The canopy closes the top of a toy quadcopter and gives the user its power button. Datum: floor under the centre; x forward, z up; mm.

- Seat: a star-shaped rebate in the upper frame, tips 32.2 out on x and y, flanks R29 about rotors at (±34, ±34). Its ledge is 1.3 wide at z 20.6. Under each tip is a pocket 4 wide, free down to z 18.75, where the legs of an infrared emitter lie.
- Lower frame: four collars, bore 3.4, 26.5 out on x and y, floor z 16.7. The front one has a 1.2 slot on its outer side.
- Screws 1.4 x 5 come from below, heads seated at z 14.9; none may show on top.
- Switch: button top at (3.2, 0, 20.6), travel 0.25, force 1.6 N.
- Nothing above z 30.
- A child's thumb works the button; falls of 1 m.
- 100,000 a year.

A separate button would need its own mould and a guide, so I cut a tongue free in the top with a 0.45 mm keyhole slot. Its stem stands 0.3 mm above the switch and must move 0.55 mm in all, at 8.8 mm from the root. With a 1.1 mm wall the root strains by 1.5 x 1.1 x 0.55 / 8.8² = 1.2 %, which polypropylene bears again and again. A sunk power sign marks the place.

The shell is injection moulded, a shallow dome with sloping sides that reaches z 26. Four 3.2 mm bosses go down to the collar floors, where each screw bites 3.2 mm. A key on the front boss allows one position only, so the stem always meets the switch.

The gate would scar the visible skirt. I put it on a small tab under the tail, which disappears in the frame's pocket. The arrowhead, squares and ring are recessed 0.3 mm.

The part in FreeCAD (millimetres):

```python
"""Canopy."""

import math
import FreeCAD as App
import Part
from FreeCAD import Vector

ROTOR = 34  # x and y of each rotor axis
HEIGHT = 26
WALL = 0.9  # of the lower frame
DRAFT, CORE_DRAFT = 1, 0.6
QUARTERS = (0, 90, 180, 270)  # turns about z: front, left, tail, right
RING_TOP = 21.4
RING_BOTTOM = 15.8
FLOOR_TOP = RING_BOTTOM + WALL
CANOPY_WALL = 1.1
CANOPY_FLANK_R = 29.2  # about the rotor axes
CANOPY_TIP = 32
CANOPY_CORNER = 2.4
CANOPY_FOOT = 20.6
CANOPY_SLOPE, CANOPY_END_SLOPE = 42, 35
SHOULDER_R = 1.2  # between the sloping sides and the dome
DOME_R, DOME_APEX = 135, 26.4
FIELD_R, FIELD_RING_R = 10.6, 12.4  # button field and the sunk ring round it
TONGUE_R, TONGUE_NECK, TONGUE_ROOT = 5.05, 6.4, -5.6
TONGUE_SLOT = 0.45
EMBLEM_R, EMBLEM_W, EMBLEM_GAP, EMBLEM_DEPTH = 3.7, 0.6, 52, 0.2
EMBLEM_BAR = (1, 4.4)
RECESS = 0.3
SQUARE = [(23.2, -2.3), (28, -1.7), (28, 1.7), (23.2, 2.3)]
ARROW_BACK, ARROW_TIP, ARROW_W, ARROW_TIP_W = 14.3, 27.6, 12.6, 3.4
STEM_X, STEM_D = 3.2, 1.8
GATE_TAB_W, GATE_TAB_H = 3.4, 1.5  # hangs from the tail's skirt and carries the gate
PILOT_D = 1.1
BOSS_D = 3.2
BODY_SCREW = 26.5  # from the centre, in each point of the star
BOARD_Z, BOARD_T = 14.8, 0.8
BOARD_TOP = BOARD_Z + BOARD_T
SWITCH_H = 5
BUTTON_GAP = 0.3

ORIGIN, Z_AXIS = Vector(0, 0, 0), Vector(0, 0, 1)


def tan(degrees):
    return math.tan(math.radians(degrees))


def polar(r, degrees, z=0):
    a = math.radians(degrees)
    return Vector(r * math.cos(a), r * math.sin(a), z)


def arc(start, middle, end):
    return Part.Arc(start, middle, end).toShape()


def radius_arc(start, end, radius):
    """An arc that bulges to the left of its way, or to the right with a negative radius."""
    chord = end - start
    sagitta = abs(radius) - math.sqrt(radius ** 2 - (chord.Length / 2) ** 2)
    left = Vector(-chord.y, chord.x, 0).normalize()
    return arc(start, (start + end) * 0.5 + left * math.copysign(sagitta, radius), end)


def revolved(points):
    """A solid turned about z from (r, z) points."""
    corners = [Vector(r, 0, z) for r, z in points]
    return Part.Face(Part.makePolygon(corners + corners[:1])).revolve(ORIGIN, Z_AXIS, 360)


def rounded_rectangle(x0, x1, y0, y1, r, z):
    centres = [(x1 - r, y1 - r), (x0 + r, y1 - r), (x0 + r, y0 + r), (x1 - r, y0 + r)]
    corners = [[Vector(x, y, z) + polar(r, 90 * i + a) for a in (0, 45, 90)] for i, (x, y) in enumerate(centres)]
    edges = []
    for corner, following in zip(corners, corners[1:] + corners[:1]):
        edges += [arc(*corner), Part.makeLine(corner[2], following[0])]
    return Part.Wire(edges)


def drafted(x0, x1, y0, y1, r, z0, z1, taper):
    """A rounded rectangle raised or sunk from z0 to z1, narrowing by taper."""
    d = abs(z1 - z0) * tan(taper)
    root = rounded_rectangle(x0, x1, y0, y1, r, z0)
    tip = rounded_rectangle(x0 + d, x1 - d, y0 + d, y1 - d, r - d, z1)
    return Part.makeLoft([root, tip], True, True)


def rib(thick, long, high):
    """A rib that stands on z = 0 or hangs from it, with a lead-in round its tip."""
    block = Part.makeBox(thick, long, abs(high), Vector(-thick / 2, -long / 2, min(high, 0)))
    return block.makeChamfer(0.3, [e for e in block.Edges if abs(e.CenterOfMass.z - high) < 1e-4])


def pin(d, root, tip, taper=0):
    """An upright pin, spigot or boss, d across at its chamfered tip."""
    way = math.copysign(1, tip - root)
    return revolved([(0, root), (d / 2 + abs(tip - root) * tan(taper), root), (d / 2, tip - way * 0.3), (d / 2 - 0.3, tip), (0, tip)])


def socket_hole(d, mouth, floor, lead_in=0.3, floor_d=None):
    """An upright hole with a lead-in at its mouth."""
    way = math.copysign(1, floor - mouth)
    return revolved([(0, mouth), (d / 2 + lead_in, mouth), (d / 2, mouth + way * lead_in), ((floor_d or d) / 2, floor), (0, floor)])


def screw_hole(mouth, floor, d=PILOT_D):
    return socket_hole(d, mouth, floor, 0.2, d - 2 * abs(floor - mouth) * tan(CORE_DRAFT))


def star(flank_r, tip, corner, z):
    """The four-pointed outline between the rotors."""
    # centre of the corner's rounding, and where it meets the flank
    reach = flank_r + corner
    x = tip - corner
    y = ROTOR - math.sqrt(reach ** 2 - (ROTOR - x) ** 2)
    to_rotor = Vector(ROTOR - x, ROTOR - y, 0).normalize()
    middle = Vector(x, y, 0) + (Vector(1, 0, 0) + to_rotor).normalize() * corner
    touch = Vector(x, y, 0) + to_rotor * corner
    waist = ROTOR - flank_r / math.sqrt(2)
    quarter = [(tip, -y), (tip, y), (middle.x, middle.y), (touch.x, touch.y), (waist, waist),
               (touch.y, touch.x), (middle.y, middle.x), (y, tip)]
    edges = []
    for q in QUARTERS:
        turn = App.Rotation(Z_AXIS, q)
        p = [turn.multVec(Vector(px, py, z)) for px, py in quarter]
        edges += [Part.makeLine(p[0], p[1]), arc(*p[1:4]), arc(*p[3:6]), arc(*p[5:8])]
    return Part.Wire(edges)


def at_body_screws(shape):
    return [shape.translated(Vector(BODY_SCREW, 0, 0)).rotated(ORIGIN, Z_AXIS, q) for q in QUARTERS]


def dome_z(r):
    return DOME_APEX - DOME_R + math.sqrt(DOME_R ** 2 - r ** 2)


def dome(lowered):
    """All that lies under the canopy's top: a shallow dome with a flat field in the middle."""
    edge, flat = CANOPY_TIP + 4, (FIELD_R + FIELD_RING_R) / 2
    points = [(edge, dome_z(edge)), (edge, RING_BOTTOM), (0, RING_BOTTOM), (0, HEIGHT), (flat, HEIGHT)]
    p = [Vector(x, 0, z - lowered) for x, z in points]
    top = arc(p[-1], Vector(BODY_SCREW, 0, dome_z(BODY_SCREW) - lowered), p[0])
    outline = Part.Wire(Part.makePolygon(p).Edges + [top])
    return Part.Face(outline).revolve(ORIGIN, Z_AXIS, 360)


def canopy_body(inset=0):
    """The canopy as a solid; with inset, the room inside it."""
    foot = CANOPY_FOOT - inset / 2
    knee = RING_TOP + 0.1 - inset * tan(45 - CANOPY_SLOPE / 2)
    top = HEIGHT - 0.2 - inset
    flank_r, tip, corner = CANOPY_FLANK_R + inset, CANOPY_TIP - inset, CANOPY_CORNER - inset
    prism = Part.Face(star(flank_r, tip, corner, foot)).extrude(Vector(0, 0, knee - foot))
    shoulder = star(flank_r + (top - knee) / tan(CANOPY_SLOPE), tip - (top - knee) / tan(CANOPY_END_SLOPE), 0.6, top)
    slopes = Part.makeLoft([star(flank_r, tip, corner, knee), shoulder], True, True)
    cap = Part.Face(shoulder).extrude(Vector(0, 0, 1))
    body = prism.fuse([slopes, cap]).removeSplitter().common(dome(inset)).Solids[0]
    if not inset:
        crown = max([f for f in body.Faces if f.BoundBox.ZMin > knee + 0.1], key=lambda f: f.Area)
        body = body.makeFillet(SHOULDER_R, [e for e in crown.Edges if max(v.Z for v in e.Vertexes) < top])
    return body


def keyhole(grown, floor):
    """The power button's outline, 3 high."""
    width = TONGUE_NECK + 2 * grown
    head = Part.makeCylinder(TONGUE_R + grown, 3, Vector(0, 0, floor))
    neck = Part.makeBox(-TONGUE_ROOT, width, 3, Vector(TONGUE_ROOT, -width / 2, floor))
    solid = head.fuse(neck).removeSplitter()
    corners = [e for e in solid.Edges
               if all(TONGUE_ROOT + 0.5 < v.X < -1 for v in e.Vertexes)
               and abs(e.CenterOfMass.z - floor - 1.5) < 0.01]
    return solid.makeFillet(1, corners)


def tongue_slot(floor):
    """The keyhole slot that frees the power button."""
    return keyhole(TONGUE_SLOT, floor).cut(keyhole(0, floor))


def panel(outline):
    """A sunk panel's prism, its corners rounded except on the x axis."""
    prism = Part.Face(outline).extrude(Vector(0, 0, HEIGHT - RING_TOP))
    return prism.makeFillet(0.2, [e for e in prism.Edges if e.BoundBox.ZLength > 1 and abs(e.CenterOfMass.y) > 0.1])


square = panel(Part.makePolygon([Vector(x, y, RING_TOP) for x, y in SQUARE + SQUARE[:1]]))
squares = [square.rotated(ORIGIN, Z_AXIS, q) for q in QUARTERS[1:]]
back, tip = Vector(ARROW_BACK, ARROW_W / 2, RING_TOP), Vector(ARROW_TIP, ARROW_TIP_W / 2, RING_TOP)
low_back, low_tip = Vector(back.x, -back.y, RING_TOP), Vector(tip.x, -tip.y, RING_TOP)
notch = Vector(math.hypot(back.x, back.y) - 0.4, 0, RING_TOP)
arrow = panel(Part.Wire([
    radius_arc(back, tip, -CANOPY_FLANK_R),
    Part.makeLine(tip, low_tip),
    radius_arc(low_tip, low_back, -CANOPY_FLANK_R),
    radius_arc(low_back, notch, -(CANOPY_FLANK_R / 2 + 4)),
    radius_arc(notch, back, -(CANOPY_FLANK_R / 2 + 4)),
]))
ring = Part.makeCylinder(FIELD_RING_R, HEIGHT - RING_TOP, Vector(0, 0, RING_TOP))
ring = ring.cut(Part.makeCylinder(FIELD_R, HEIGHT - RING_TOP, Vector(0, 0, RING_TOP)))
recesses = arrow.fuse(squares + [ring]).cut(dome(RECESS))

# screw bosses in the four points, the front one keyed
bosses = at_body_screws(pin(BOSS_D, HEIGHT, FLOOR_TOP, CORE_DRAFT))
key = BODY_SCREW + BOSS_D / 2
boss_key = drafted(key - 0.8, key + 0.9, -WALL / 2 - 0.1, WALL / 2 + 0.1, 0.3, HEIGHT, FLOOR_TOP + 0.2, CORE_DRAFT)
# stem that reaches the switch
stem = pin(STEM_D, HEIGHT, BOARD_TOP + SWITCH_H + BUTTON_GAP, DRAFT).translated(Vector(STEM_X, 0, 0))
posts = bosses[0].fuse(bosses[1:] + [boss_key, stem]).common(dome(CANOPY_WALL / 2))

canopy = canopy_body().cut(canopy_body(CANOPY_WALL))
canopy = canopy.cut(recesses)
canopy = canopy.cut(tongue_slot(HEIGHT - CANOPY_WALL))

# power emblem, sunk into the button
r = EMBLEM_W / 2
inner, outer = EMBLEM_R - r, EMBLEM_R + r
first, last = EMBLEM_GAP, 360 - EMBLEM_GAP
emblem_arc = Part.Wire([
    arc(polar(outer, first, HEIGHT), polar(outer, 180, HEIGHT), polar(outer, last, HEIGHT)),
    arc(polar(outer, last, HEIGHT), polar(EMBLEM_R, last, HEIGHT) + polar(r, last + 90), polar(inner, last, HEIGHT)),
    arc(polar(inner, last, HEIGHT), polar(inner, 180, HEIGHT), polar(inner, first, HEIGHT)),
    arc(polar(inner, first, HEIGHT), polar(EMBLEM_R, first, HEIGHT) + polar(r, first - 90), polar(outer, first, HEIGHT)),
])
x0, x1 = EMBLEM_BAR
emblem_bar = Part.Wire([
    Part.makeLine(Vector(x0 + r, -r, HEIGHT), Vector(x1 - r, -r, HEIGHT)),
    arc(Vector(x1 - r, -r, HEIGHT), Vector(x1, 0, HEIGHT), Vector(x1 - r, r, HEIGHT)),
    Part.makeLine(Vector(x1 - r, r, HEIGHT), Vector(x0 + r, r, HEIGHT)),
    arc(Vector(x0 + r, r, HEIGHT), Vector(x0, 0, HEIGHT), Vector(x0 + r, -r, HEIGHT)),
])
canopy = canopy.cut([Part.Face(w).extrude(Vector(0, 0, -EMBLEM_DEPTH)) for w in (emblem_arc, emblem_bar)])

# gate tab
gate_tab = rib(CANOPY_WALL, GATE_TAB_W, -GATE_TAB_H).translated(Vector(CANOPY_WALL / 2 - CANOPY_TIP, 0, CANOPY_FOOT))
canopy = canopy.fuse([posts, gate_tab]).removeSplitter()
canopy = canopy.cut(at_body_screws(screw_hole(FLOOR_TOP, dome_z(BODY_SCREW) - RECESS - CANOPY_WALL)))

result = canopy
Part.show(result)
```
